A robot's power switch and charging socket need a common mount in its rear wall. Staff use both daily, often with wet hands.

Datum: the middle of the wall's opening, on its outer face.

- The opening is about 90 x 38 mm, in a 3 mm wall that must carry no load.
- Two steel tabs stand 10 mm inside the datum, 34.5 mm to each side. Each is flat for 9 mm above and 10 mm below its screw. Screws of 2.9 mm come through them from inside and reach 7 mm past them.
- Round rocker switch: hole 20.2 mm with a notch 2.2 mm wide, 21 mm over the notch. It snaps into a panel of 2 to 3 mm.
- Charging socket: hole 12.2 mm, 11.2 mm across two flats, with a nut in front.
- Leave finger room between the two, at least 25 mm between centres.
- It may stand out by up to 15 mm.
- 3,000 a year.

The wall may not carry load, so this housing is a free-standing cap that passes through the opening and is screwed to the tabs behind.

It is injection moulded in ABS, since keyed holes, a hollow body and screw bosses then come in one piece. The body is 88 x 36 mm at its rim, which leaves about 1 mm all round in the opening, and narrows to 84 x 32 at the front for draft. The front stands 12 mm out of the wall.

The front wall is 2.5 mm, within the switch's snap range. The notch and the flats stop switch and socket from turning in use. Their centres are 27 mm apart.

Two bosses, 69 mm apart, reach back 22 mm from the front to meet the tabs. Their pilot holes are 19 mm deep, of which the screws use 7 mm. The front edge is rounded to 2.5 mm.

Alone, the bosses would be too weak for daily plugging. Both stand at one height, and the socket is 15 mm off the middle, so the boss nearer to it takes up to 49.5 / 69 of the load. A hand that leans on the plug with 50 N, about 42 mm out from the tabs, bends that boss with 50 x 42 x 49.5 / 69 = 1,510 N mm. At 6 mm across that would make about 73 MPa, and ABS yields at about 40. So each boss has two upright ribs, from the front wall to the tab, with their middles 2.5 mm to each side of the boss's centre. They reach 8 mm above and below that centre and are 1.5 mm thick at the front wall and 1.2 mm at the tab. When the plug is pressed down, only their lower halves bear on the tab, with about 1,510 / 5.3 = 280 N on 2 x 8 x 1.2 = 19 square mm. That is 15 MPa on average and about 30 at their lower ends.

With pilot holes only 10 mm deep, the bosses would be solid for 9.5 mm behind the front wall, 6.4 mm thick on a wall of 2.5 mm, and would leave sink marks in the front. At 19 mm the holes end 0.5 mm short of that wall, and leave 2.1 mm of plastic round them.

The model, in CadQuery:

```python
"""Switch housing. The origin is the middle of its front face, 12 mm outside the datum; z points out of the wall."""

import cadquery as cq

UNDER_WALL = 2.5  # wall thickness
HOUSING = (88, 36)
HOUSING_DEEP, HOUSING_PITCH, SWITCH_Y, SOCKET_Y = 22, 69, 12, -15
HOUSING_RIM = 15
RIB_PITCH, RIB = 5, [(-1.5, 1.5, 16.3), (-HOUSING_DEEP, 1.2, 16)]  # two ribs on each boss: z, thickness, height
SWITCH_HOLE = (20.2, 2.2, 21)  # round rocker: diameter, width of the notch, size over the notch
SOCKET_HOLE = (12.2, 11.2)


def rod(d, start, end, d_end):
    """A cone from one point to another."""
    way = cq.Vector(*end) - cq.Vector(*start)
    return cq.Workplane(obj=cq.Solid.makeCone(d / 2, d_end / 2, way.Length, cq.Vector(*start), way))


def keyed_hole(d, key, over, depth):
    """A panel hole with its keyway toward +x."""
    notch = cq.Workplane("XY").rect(over - d / 2, key, centered=(False, True)).extrude(-depth)
    return cq.Workplane("XY").circle(d / 2).extrude(-depth).union(notch)


def flatted(d, flats, depth):
    """A round hole with two flats that face along y."""
    between = cq.Workplane("XY").rect(2 * d, flats).extrude(-depth)
    return cq.Workplane("XY").circle(d / 2).extrude(-depth).intersect(between)


def housing_body(inset=0):
    front = (
        cq.Sketch()
        .rect(HOUSING[0] - 4 - 1.7 * inset, HOUSING[1] - 4 - 1.7 * inset)
        .vertices()
        .fillet(6 - inset)
    )
    rim = (
        cq.Sketch()
        .rect(HOUSING[0] - 2 * inset, HOUSING[1] - 2 * inset)
        .vertices()
        .fillet(3.5 - inset)
    )
    return (
        cq.Workplane("XY")
        .placeSketch(
            front.moved(cq.Location((0, 0, -inset))),
            rim.moved(cq.Location((0, 0, -HOUSING_RIM))),
        )
        .loft()
    )


def rib(x):
    (z, thick, high), (z_end, thick_end, high_end) = RIB
    return (
        cq.Workplane("XY", origin=(x, 0, z))
        .rect(thick, high)
        .workplane(offset=z_end - z)
        .rect(thick_end, high_end)
        .loft()
    )


housing = housing_body().edges(">Z").fillet(2.5).cut(housing_body(UNDER_WALL))

for a in (-HOUSING_PITCH / 2, HOUSING_PITCH / 2):
    housing = housing.union(rod(6.4, (a, 0, -1.5), (a, 0, -HOUSING_DEEP), 6))
    for x in (a - RIB_PITCH / 2, a + RIB_PITCH / 2):  # they bear on the tab above and below its screw
        housing = housing.union(rib(x))
    housing = housing.cut(rod(2.2, (a, 0, 19 - HOUSING_DEEP), (a, 0, -HOUSING_DEEP), 2.4))  # deep, against sink marks

# round rocker and GX12 socket
housing = housing.cut(keyed_hole(*SWITCH_HOLE, 2 * UNDER_WALL).translate((SWITCH_Y, 0, 0)))
housing = housing.cut(flatted(*SOCKET_HOLE, 2 * UNDER_WALL).translate((SOCKET_Y, 0, 0)))

result = housing
```
